- Closes the rear opening of a balancer drum on a robot, to keep clay dust and fingers out.
- It lies on a machined ring face, 170 mm inside and 244 mm outside diameter.
- That face has four M8 threads, right through its wall of about 12 mm, on a 200 mm circle, at 45° to the upright.
- No pressure and no working load; it must stand a knock or a hand leaning on it.
- The drum is closed elsewhere and must breathe here: a piston inside it displaces about 0.6 l of air per stroke.
- Must come off with ordinary tools.
- Make 400 a year, for indoor use.

A flat disc is enough, because the face it lies on is already machined and nothing pushes on it. I cut it by laser from 3 mm S235, stiff enough over the 170 mm opening for a leaning hand.

The diameter is 230 mm. That covers the opening with 30 mm of overlap all round, and stops 7 mm short of the face's edge, so a small error in centring never leaves it overhanging. Four 9 mm holes on the 200 mm circle give the M8 screws half a millimetre of play each way. There is also a 4 mm hole, 60 mm below the centre, through which the drum breathes. As drawn it is open and draws in clay dust with the air, so the cap does not yet keep dust out. A 30 mm patch of filter felt must be glued by its rim over the hole, on the inside, after coating; it reaches 75 mm from the centre and so clears the ring face, which begins at 85 mm.

Tumbling takes off the laser's burr before powder coating, which would otherwise be thin on sharp edges.

The model, in build123d:

```python
"""Balancer end cap."""

import math
from typing import NamedTuple
from build123d import *

CLEAR = {3: 3.4, 4: 4.5, 5: 5.5, 6: 6.6, 8: 9, 10: 11, 12: 13.5, 16: 17.5, 24: 26}


def polar(r, angle, at=(0, 0)):
    return at[0] + r * math.cos(math.radians(angle)), at[1] + r * math.sin(math.radians(angle))


def ring(d, count, at=(0, 0), start=None):
    """A bolt circle; it straddles the centre lines unless a start angle is given."""
    return [polar(d / 2, (180 / count if start is None else start) + 360 * k / count, at) for k in range(count)]


def level(axis, at):
    """The sketch plane square to an axis. Its coordinates are (y, z), (x, z) or (x, y)."""
    return {"X": Plane.YZ.offset(at), "Y": Plane.XZ.offset(-at), "Z": Plane.XY.offset(at)}[axis]


def outline(corners):
    """A face from corners (u, v) or (u, v, radius)."""
    with BuildSketch() as sketch:
        with BuildLine():
            Polyline([c[:2] for c in corners], close=True)
        make_face()
        for u, v, radius in (c for c in corners if len(c) == 3):
            fillet(sketch.vertices().sort_by_distance((u, v, 0))[0], radius)
    return sketch.face()


def prism(axis, start, end, corners, draft=0):
    """An outline extruded along an axis; it narrows toward the end by the draft."""
    with BuildPart() as body:
        with BuildSketch(level(axis, start)):
            add(corners if isinstance(corners, Face) else outline(corners))
        extrude(amount=start - end if axis == "Y" else end - start, taper=draft)
    return body.part


def machined(blank, cuts):
    """A blank less its machined features."""
    with BuildPart() as piece:
        add(blank)
        add([solid for cut in cuts for solid in cut.solids()], mode=Mode.SUBTRACT)
    return piece.part


class Plate(NamedTuple):
    """A laser-cut plate on z = 0: its outline, its cut holes (d, points) and what is machined afterwards."""

    thickness: float
    corners: list
    holes: list = ()
    cuts: list = ()

    def face(self):
        with BuildSketch() as sketch:
            add(self.corners if isinstance(self.corners, Face) else outline(self.corners))
            for d, points in self.holes:
                with Locations(*points):
                    Circle(d / 2, mode=Mode.SUBTRACT)
        return sketch.face()

    def solid(self):
        blank = prism("Z", 0, self.thickness, self.face())
        return machined(blank, self.cuts) if self.cuts else blank


def circle(d):
    with BuildSketch() as sketch:
        Circle(d / 2)
    return sketch.face()


TAIL_END_R = 122
END_CAP_SCREWS = ring(200, 4)
END_CAP = Plate(3, circle(2 * TAIL_END_R - 14), [(CLEAR[8], END_CAP_SCREWS), (4, [(0, -60)])])

result = END_CAP.solid()
```
